The rear of a 5.15 m machine bed is closed by three removable panels, which come off for cleaning. All three should be the same part. That makes 120 a year.

Panels sit side by side at 1,716 mm centres against a flat frame. Datum for each: its middle, and the underside of the bed's floor, which the panel must reach down to. The top rail has M6 threads 322 up, at 0 and 750 to either side. The legs have one M6 thread near each lower corner, 60 up. Their distance from the middle differs by bay: 839.5 and 835.5 in the end bays, 844.5 on both sides in the middle one. A cover's lower edge hangs 345 up, and the panel has to stay below it.

Indoors, with chips and glue; no load but handling.

One part fits all three bays if its lower holes take 835.5 to 844.5 mm from the middle. Slots with centres from 834 to 846 do that, 6.6 wide for M6. The three holes along the top rail are the same in every bay and stay round.

The panel is 1,714 long, which leaves 2 mm to its neighbour, and 343 high, 2 under the cover's edge. Lifting it off for cleaning asks for low weight: in 1.5 mm DC01 it is about 7 kg, fine for one person.

Sheet that thin would flap along its lower edge, which is held only at the two corners, nearly 1.7 m apart. A 15 mm lip bent outward stiffens it and keeps clear of the frame. So it takes one laser-cut blank, one bend and paint.

CAD program (FreeCAD, mm):

```python
"""Back panel. x = 0 is its middle. z counts from the shop floor, so the underside of the bed's floor lies at z = 380."""

from math import sqrt

import FreeCAD as App
import Part
from FreeCAD import Vector

RIGHT = Vector(1, 0, 0)
REAR = Vector(0, 1, 0)
CLEAR = {4: 4.5, 5: 5.5, 6: 6.6, 8: 9, 10: 11, 12: 13.5}  # ISO 273 clearance holes
BED_W = 680
BED_TOP = 760
BULGE = 30
SKIRT_PATH = [(-1, 380), (-BULGE, 380), (-BULGE, 625), (0, 690), (0, BED_TOP)]
BACK_PANEL_L, BACK_SCREW_Z, BACK_SCREWS = 1716, 702, (-750, 0, 750)
LEG_SCREW_Z = 440
BACK_SLOT = (834, 846)
HOOD_REAR = 610
HOOD_Z = 1010
REAR_COVER_PATH = [(588, HOOD_Z), (HOOD_REAR + 2, HOOD_Z), (BED_W, 955), (BED_W, 725)]


def drill(points, way, d, depth):
    return [Part.makeCylinder(d / 2, depth, point, way) for point in points]


def slot(x0, x1, z, width, depth):
    """Slot through the panel from y = 0, with its end centres at x0 and x1."""
    r = width / 2
    out = r if x1 > x0 else -r
    a, b = Vector(x0, 0, z - r), Vector(x1, 0, z - r)
    c, d = Vector(x1, 0, z + r), Vector(x0, 0, z + r)
    outline = Part.Wire([
        Part.LineSegment(a, b).toShape(),
        Part.Arc(b, Vector(x1 + out, 0, z), c).toShape(),
        Part.LineSegment(c, d).toShape(),
        Part.Arc(d, Vector(x0 - out, 0, z), a).toShape(),
    ])
    return Part.Face(outline).extrude(REAR * depth)


def fold(start, end, top, bottom, lip, t, radius):
    """Brake-folded sheet. Its outer face runs down y = 0 and out along the bottom to the lip."""
    outer = radius + t
    y, z = outer, bottom + outer  # centre of the bend

    def bend(r):
        return (Vector(start, y - r, z),
                Vector(start, y - r / sqrt(2), z - r / sqrt(2)),
                Vector(start, y, z - r))

    out, inn = bend(outer), bend(radius)
    top_out, top_in = Vector(start, 0, top), Vector(start, t, top)
    lip_out, lip_in = Vector(start, lip, bottom), Vector(start, lip, bottom + t)
    section = Part.Wire([
        Part.LineSegment(top_out, out[0]).toShape(),
        Part.Arc(*out).toShape(),
        Part.LineSegment(out[2], lip_out).toShape(),
        Part.LineSegment(lip_out, lip_in).toShape(),
        Part.LineSegment(lip_in, inn[2]).toShape(),
        Part.Arc(inn[2], inn[1], inn[0]).toShape(),
        Part.LineSegment(inn[0], top_in).toShape(),
        Part.LineSegment(top_in, top_out).toShape(),
    ])
    return Part.Face(section).extrude(RIGHT * (end - start))


z = SKIRT_PATH[0][1]
part = fold(1 - BACK_PANEL_L / 2, BACK_PANEL_L / 2 - 1, REAR_COVER_PATH[-1][1] - 2, z, 15, 1.5, 1.5)
cuts = drill([Vector(x, 0, BACK_SCREW_Z) for x in BACK_SCREWS], REAR, CLEAR[6], 1.5)
cuts += [slot(s * BACK_SLOT[0], s * BACK_SLOT[1], LEG_SCREW_Z, CLEAR[6], 1.5) for s in (-1, 1)]

result = part.cut(cuts)
Part.show(result)
```
